The last link of a spray robot: it tilts about x in a fork and holds the tool's roll drive on y. The axes cross at zero.

- Fork: gap 85 wide, centred, 110 deep behind x. Tilt is 135° each way.
- Tilt reducer: output face at x = −35.5, 46 across, eight M4 threads on a 30 circle. Only your inside gives access to them. The reducer's case, 62 across, stands out of the cheek to x = −39.
- Other side: ball bearing 52 × 7, outer face at x = 37.5. The roll motor's leads leave through its middle.
- Roll drive: adapter with a 54 spigot, 3 long, on a face at y = 47; six M4 on 65. Its motor, 40 square and 52.4 across the corners, goes in from the front and ends at y = −57.
- A breather, M10 × 1, at the rear.
- A zero mark: the fork has a drilled dot on top at x = −45, y = 0. Yours is in line with it at zero tilt.

Tool 8 kg; tilt torque 43 N m at peak. Paint mist outside. 300 a year.

Everything has to fit between cheeks 85 mm apart. I cast the body in A356 round one core, age it to T6 and mill it from three sides.

The room inside is 55 mm square and ends at y = −61, 4 mm behind the motor. Walls of 5 to 6 mm close it; along the rounded rear edges they thin to 3.8 mm, which A356 still fills. The front bore of 54 mm lets the motor through and centres the adapter. The round nose there is 76 mm across, the widest place, and leaves 4.5 mm to each cheek; both surfaces can stay as cast. The reducer's case comes closer: facing it, out to 33 mm from the tilt axis, the body is milled to x = −37.5 and clears it by 1.5 mm.

The tilt reducer's screws sit on a 6 mm floor inside. A fitter reaches them through the 48 mm opening behind the bearing's seat, which later passes the leads. Friction holds 8 × 6.5 kN × 0.15 × 15 mm = 117 N m against 43.

The bearing's seat is bored last, with the body screwed down on a spigot in the reducer's seat, so the two tilt bearings line up.

The model, in build123d:

```python
"""Wrist body."""

import math
from functools import cache
from typing import NamedTuple
from build123d import *

STOCK = 3
DRAFT = 1.5
LEAD = 0.5
PRESS = 0.02
PITCH = {3: 0.5, 4: 0.7, 5: 0.8, 6: 1, 8: 1.25, 10: 1.5, 12: 1.75, 16: 2}
CLEAR = {3: 3.4, 4: 4.5, 5: 5.5, 6: 6.6, 8: 9, 10: 11, 12: 13.5, 16: 18.5}  # clearance holes
RAMP_ANGLE = 30


class Reducer(NamedTuple):
    """A reducer with its own output bearing. Heights run from the flange's input side toward the output."""
    name: str
    od: float
    flange: float
    pcd: float
    n: int
    screw: int
    pilot: float
    pilot_l: float
    body: float
    body_z: float
    out: float
    out_z: float
    out_pcd: float
    out_n: int
    out_screw: int
    centre: float
    ratio: int
    grams: tuple  # case, output, input


R5 = Reducer("strain wave reducer, flat unit 17 with input shaft, 80 to 1, 22 N m", 80, 6, 72, 8, 3, 0, 0, 62, 23, 46, 26.5, 30, 8, 4, 14, 80, (400, 185, 25))
R6 = Reducer("strain wave reducer, unit 14, 50 to 1, 5.4 N m", 73, 20, 65, 6, 4, 38, 4, 56, 30, 45, 34, 34, 8, 3, 18, 50, (320, 160, 40))
J5_BEARING = (40, 52, 7)
FORK_X = (-56, 50)
WRIST_X, WRIST_FLAT, WRIST_BOSS = 37.5, 33, 62
WRIST_TAIL, WRIST_TAIL_H, WRIST_FRONT, WRIST_NOSE, WRIST_NOSE_L = 67, 64, 47, 76, 18
WRIST_ROOM, WRIST_BORE, WRIST_SEAT_X = (55, 55, 61), 54, -29.5  # the room's width, height, depth behind the tilt axis
PLUG_D = 10
PLUG_PITCH = 1
VENT_OFF = 1
MARK_D, MARK_DEPTH = 3, 1.5
J5_MARKS = ((57, -45), (32.5, -22))
UP = (Align.CENTER, Align.CENTER, Align.MIN)
WAYS = {"+X": (1, 0, 0), "-X": (-1, 0, 0), "+Y": (0, 1, 0), "-Y": (0, -1, 0), "+Z": (0, 0, 1), "-Z": (0, 0, -1)}
CENTRE = [(0, 0)]


def face(way, x=0, y=0, z=0, along=None):
    """The plane through a point that looks along an axis."""
    return Plane((x, y, z), x_dir=WAYS[along or ("+Y" if way[1] == "X" else "+X")], z_dir=WAYS[way])


def polar(r, angle, about=(0, 0)):
    return about[0] + r * math.cos(math.radians(angle)), about[1] + r * math.sin(math.radians(angle))


def ring(pcd, n, start=None):
    """A bolt circle; without a start it straddles the X axis."""
    return [polar(pcd / 2, (180 / n if start is None else start) + k * 360 / n) for k in range(n)]


class Cut(NamedTuple):
    """A machined feature. The plane looks out of the metal.
    face: all above the plane between two corners goes; seat: a bore that fits, with a lead-in; ramp: a longer lead-in for an O-ring; pocket: a round recess; spigot: one that leaves its core standing;
    back: a ring taken off behind a flange; drill, ream, tap: holes; point: a blind hole that ends in the drill's point; sink: a countersink of 90 degrees. cored: what is open before the cut, or for spigot and back the core that stays."""
    kind: str
    plane: Plane
    at: list
    d: float
    depth: float
    cored: float = 0
    pitch: float = 0


def tap_drill(cut):
    """Pitch, and diameter and depth of the drilled hole."""
    pitch = cut.pitch or PITCH[cut.d]
    return pitch, (round(cut.d - pitch + 0.01, 1) if cut.d < 14 else round(2 * (cut.d - pitch)) / 2), cut.depth + 2.5 * pitch


def machine(cuts):
    """Takes the features off the part that is being built."""
    for cut in cuts:
        if cut.kind == "face":
            (x0, y0), (x1, y1) = cut.at
            with Locations(cut.plane.location * Pos(x0, y0)):
                Box(x1 - x0, y1 - y0, cut.depth, align=Align.MIN, mode=Mode.SUBTRACT)
            continue
        r = cut.d / 2
        if cut.kind == "tap":
            _, d, depth = tap_drill(cut)
            side = [(r, 0), (r, -cut.depth), (d / 2, -cut.depth), (d / 2, -depth), (0, -depth)]
        elif cut.kind == "seat":
            side = [(r + LEAD, 0), (r, -LEAD), (r, -cut.depth), (0, -cut.depth)]
        elif cut.kind == "ramp":
            side = [(r + cut.depth * math.tan(math.radians(RAMP_ANGLE)), 0), (r, -cut.depth), (0, -cut.depth)]
        elif cut.kind == "spigot":
            side = [(r, 0), (r, -cut.depth), (cut.cored / 2, -cut.depth), (cut.cored / 2, -LEAD), (cut.cored / 2 - LEAD, 0)]
        elif cut.kind == "back":
            side = [(r, 0), (r, -cut.depth), (cut.cored / 2, -cut.depth), (cut.cored / 2, 0)]
        elif cut.kind == "point":
            side = [(r, 0), (r, -cut.depth), (0, -cut.depth - r / math.tan(math.radians(59)))]
        elif cut.kind == "sink":
            side = [(r, 0), (0, -r)]
        else:
            side = [(r, 0), (r, -cut.depth), (0, -cut.depth)]
        with Locations(*[cut.plane.location * Pos(*p) for p in cut.at]):
            add(spun(side if cut.kind in ("spigot", "back") else [(0, 0), *side]), mode=Mode.SUBTRACT)


def spun(points):
    """The solid of revolution about Z of an outline (r, z)."""
    with BuildPart() as part:
        with BuildSketch(Plane.XZ):
            with BuildLine():
                Polyline(*points, close=True)
            make_face()
        revolve(axis=Axis.Z)
    return part.part


def outline(points, radius=0):
    with BuildSketch() as sketch:
        with BuildLine():
            Polyline(*points, close=True)
        make_face()
        if radius:
            fillet(sketch.vertices(), radius)
    return sketch.sketch


def drafted(sketch, plane, up, down=0, radii=(0, 0), taper=DRAFT):
    """A sketch drawn up and down from its parting plane with draft, the far edges rounded."""
    with BuildPart() as part:
        for amount, way, radius in ((up, 1, radii[0]), (down, -1, radii[1])):
            if amount:
                with BuildSketch(plane):
                    add(sketch)
                extrude(amount=way * amount, taper=taper)
                if radius:
                    fillet(part.faces().sort_by(Axis(plane.origin, plane.z_dir * way))[-1].edges(), radius)
    return part.part


def slab(width, height, radius=0, at=(0, 0)):
    with BuildSketch() as sketch:
        with Locations(at):
            RectangleRounded(width, height, radius) if radius else Rectangle(width, height)
    return sketch.sketch


def disc(d, at=(0, 0)):
    with BuildSketch() as sketch:
        with Locations(at):
            Circle(d / 2)
    return sketch.sketch


def block(x, y, z, radius=0, mode=Mode.ADD):
    """A box between pairs of coordinates, with rounded edges if it has a radius."""
    with BuildPart() as part:
        with Locations((min(x), min(y), min(z))):
            Box(abs(x[1] - x[0]), abs(y[1] - y[0]), abs(z[1] - z[0]), align=Align.MIN)
        if radius:
            fillet(part.edges(), radius)
    add(part.part, mode=mode)


def rod(plane, d, length, mode=Mode.ADD):
    """A cylinder that stands on a plane."""
    with Locations(plane.location):
        Cylinder(d / 2, length, align=UP, mode=mode)


def both(size):
    return -size / 2, size / 2


def case_holes(r):
    return ring(r.pcd, r.n)


def output_holes(r):
    return ring(r.out_pcd, r.out_n)


def vent(plane, wall):
    """The thread of a breather, through a wall."""
    return Cut("tap", plane, CENTRE, PLUG_D, wall + 2 * VENT_OFF, pitch=PLUG_PITCH)


def mark(way, x=0, y=0, z=0):
    return Cut("point", face(way, x, y, z), CENTRE, MARK_D, MARK_DEPTH)


J5_OUT_X = FORK_X[0] - R5.flange + R5.out_z
J5_OUTPUT_HOLES = Cut("drill", face("-X", J5_OUT_X), output_holes(R5), CLEAR[R5.out_screw], 12)
J5_BEARING_SEAT = Cut("seat", face("+X", WRIST_X), CENTRE, J5_BEARING[1] - PRESS, J5_BEARING[2], J5_BEARING[1] - 10)
WRIST_CUTS = [
    Cut("pocket", face("-X", -WRIST_X - 2 * STOCK), CENTRE, WRIST_BOSS + 4, 2 * STOCK),
    Cut("seat", face("-X", -WRIST_X), CENTRE, R5.out, WRIST_X + J5_OUT_X),
    J5_OUTPUT_HOLES,
    Cut("pocket", face("+X", WRIST_X + STOCK), CENTRE, WRIST_BOSS + 4, STOCK),
    J5_BEARING_SEAT,
    Cut("pocket", face("+X", WRIST_X - J5_BEARING[2]), CENTRE, J5_BEARING[1] - 4, 7, J5_BEARING[1] - 10),
    Cut("pocket", face("+X", -WRIST_ROOM[0] / 2 + 1), CENTRE, 40, -WRIST_ROOM[0] / 2 + 1 - WRIST_SEAT_X),
    Cut("pocket", face("+Y", y=WRIST_FRONT + 5), CENTRE, WRIST_NOSE + 4, 5),
    Cut("seat", face("+Y", y=WRIST_FRONT), CENTRE, WRIST_BORE, WRIST_NOSE_L + 3, WRIST_BORE - 2 * STOCK),
    Cut("tap", face("+Y", y=WRIST_FRONT), case_holes(R6), R6.screw, 12),
]
WRIST_VENT = vent(face("-Y", y=-WRIST_TAIL - VENT_OFF), WRIST_TAIL - WRIST_ROOM[2])
WRIST_HOLES = [WRIST_VENT, mark("+Z", J5_MARKS[1][1], z=J5_MARKS[1][0])]


@cache
def wrist_body():
    side, r, fall = face("+X"), WRIST_NOSE / 2, math.tan(math.radians(DRAFT))
    with BuildPart() as part:
        with Locations(face("+Y").location):
            add(spun([(0, WRIST_FRONT - WRIST_NOSE_L - 8), (r - 8, WRIST_FRONT - WRIST_NOSE_L - 8), (r, WRIST_FRONT - WRIST_NOSE_L + 2), (r, WRIST_FRONT + 4), (0, WRIST_FRONT + 4)]))
        with BuildSketch(Plane.XY.offset(-r)):  # the stock on its face has draft
            add(outline([(-2 * r, WRIST_FRONT + 4 - 2 * r * fall), (0, WRIST_FRONT + 4), (2 * r, WRIST_FRONT + 4 - 2 * r * fall), (0, 3 * r)]))
        extrude(amount=2 * r, mode=Mode.SUBTRACT)
        add(drafted(slab(WRIST_TAIL + 44, WRIST_TAIL_H + 2, 14, ((44 - WRIST_TAIL) / 2, 0)), side, WRIST_FLAT, WRIST_FLAT, (7, 7)))
        add(drafted(disc(WRIST_BOSS), side, WRIST_X + STOCK, WRIST_X + STOCK))
    return part.part


@cache
def wrist_room():
    wide, high, deep = WRIST_ROOM
    with BuildPart() as part:
        block(both(wide), (-deep, WRIST_FRONT - WRIST_NOSE_L + 3), both(high), 5)
        rod(face("+Y", y=WRIST_FRONT - WRIST_NOSE_L - 4), WRIST_BORE - 2 * STOCK, WRIST_NOSE_L + 8)
        rod(face("+X"), J5_BEARING[1] - 10, WRIST_X + STOCK)
    return part.part


outer = wrist_body()
room = wrist_room()
cuts = WRIST_CUTS + WRIST_HOLES

with BuildPart() as part:
    add(outer)
    add(room, mode=Mode.SUBTRACT)
    machine(cuts)

result = part.part
```
